Each of the carrier's two load wheels runs on a fixed axle held from one side only. This note covers that axle.

Take the bracket's wheel-side face as zero, plus toward the wheel. The bracket is 40 mm thick with a 25 H7 bore. A 1.5 mm sheet and a 1.5 mm shim lie on the face, then comes the wheel's hub from 3 to 63 mm. It has a 6205 bearing at each end, bore 25 mm, with a spacer between the inner rings. Only those rings, 33.6 mm outside, may be touched. A frame wall stands at 68.5 mm.

The wheel carries 2.2 kN at 33 mm; allow three times that at thresholds. The axle must clamp the whole stack, and it is tightened on the bench before the wheel goes into the carrier. Water gets in. 120 a year.

Bending at the bracket's face decides the diameter. 6.6 kN at 33 mm is 218 N m, and on a 25 mm shank that gives 142 MPa. In 42CrMo4 this leaves ample margin, and the bearings' bore fits the same shank. One plain seat of 24.98 mm therefore runs through both bearings and the bracket.

Between hub and wall there are only 5.5 mm, too little for a nut. The outer end is a head 4 mm thick, 1.5 mm short of the wall, and the nut goes behind the bracket. The head is 33 mm across, so it presses on the inner ring alone. Two 4 mm holes in its face take a pin spanner while the nut is tightened.

The seat stops 2 mm inside the bracket's back, so the nut clamps the stack and not the shoulder. A relief 4 mm wide leads to the M20 × 1.5 thread. Seat, relief and thread are turned in one chucking, then the part is blackened. Blackening alone does not keep rust off where water gets in. The seat and the relief are therefore coated with water-resistant grease before the axle is pushed in, and the head and the thread's end once the nut is tight. All of this is done on the bench, because in the carrier the wall leaves only 1.5 mm in front of the head.

The part in CadQuery (millimetres):

```python
"""Axle. z = 0 is the underside of its head, 63 mm from the bracket's wheel-side face; plus points to the frame wall."""

import math
import cadquery as cq


def ring(pcd, count, start=0):
    """Points evenly spaced on a circle."""
    return [(pcd / 2 * math.cos(a), pcd / 2 * math.sin(a)) for a in (math.radians(start + 360 * k / count) for k in range(count))]


SEAT_PLAY = 0.02  # off a shaft that is pushed into an H7 seat
THIN_T = 1.5
WHEEL_HUB_L = 60
AXLE_D, AXLE_HEAD, AXLE_THREAD, AXLE_THREAD_L, AXLE_RELIEF, SHIM_T = 25, (33, 4), (20, 1.5), 30, (17.6, 4), 1.5  # seat of two 6205
AXLE_PIN_HOLES, AXLE_PIN_HOLE = ring(18, 2), (4, 6)  # for a pin spanner
BRACKET_T = 40

# A thread is drawn at its major diameter.
head, thread, relief = AXLE_HEAD[0] / 2, AXLE_THREAD[0] / 2, AXLE_RELIEF[0] / 2
seat, shoulder = (AXLE_D - SEAT_PLAY) / 2, 2 - WHEEL_HUB_L - SHIM_T - THIN_T - BRACKET_T
end = shoulder - AXLE_THREAD_L

axle = (  # blackened, and greased on the bench against rust
    cq.Workplane("XZ")
    .polyline([
        (0, AXLE_HEAD[1]),
        (head - 1, AXLE_HEAD[1]),
        (head, AXLE_HEAD[1] - 1),
        (head, 0),
        (seat, 0),
        (seat, shoulder + 1),
        (seat - 1, shoulder),
        (relief, shoulder),
        (relief, shoulder - AXLE_RELIEF[1]),
        (thread, shoulder - AXLE_RELIEF[1]),
        (thread, end + 1.2),
        (thread - 1.2, end),
        (0, end),
    ])
    .close()
    .revolve(360, (0, 0, 0), (0, 1, 0))
    .faces(">Z")
    .workplane(origin=(0, 0, 0))
    .pushPoints(AXLE_PIN_HOLES)
    .hole(*AXLE_PIN_HOLE)
)

result = axle
```
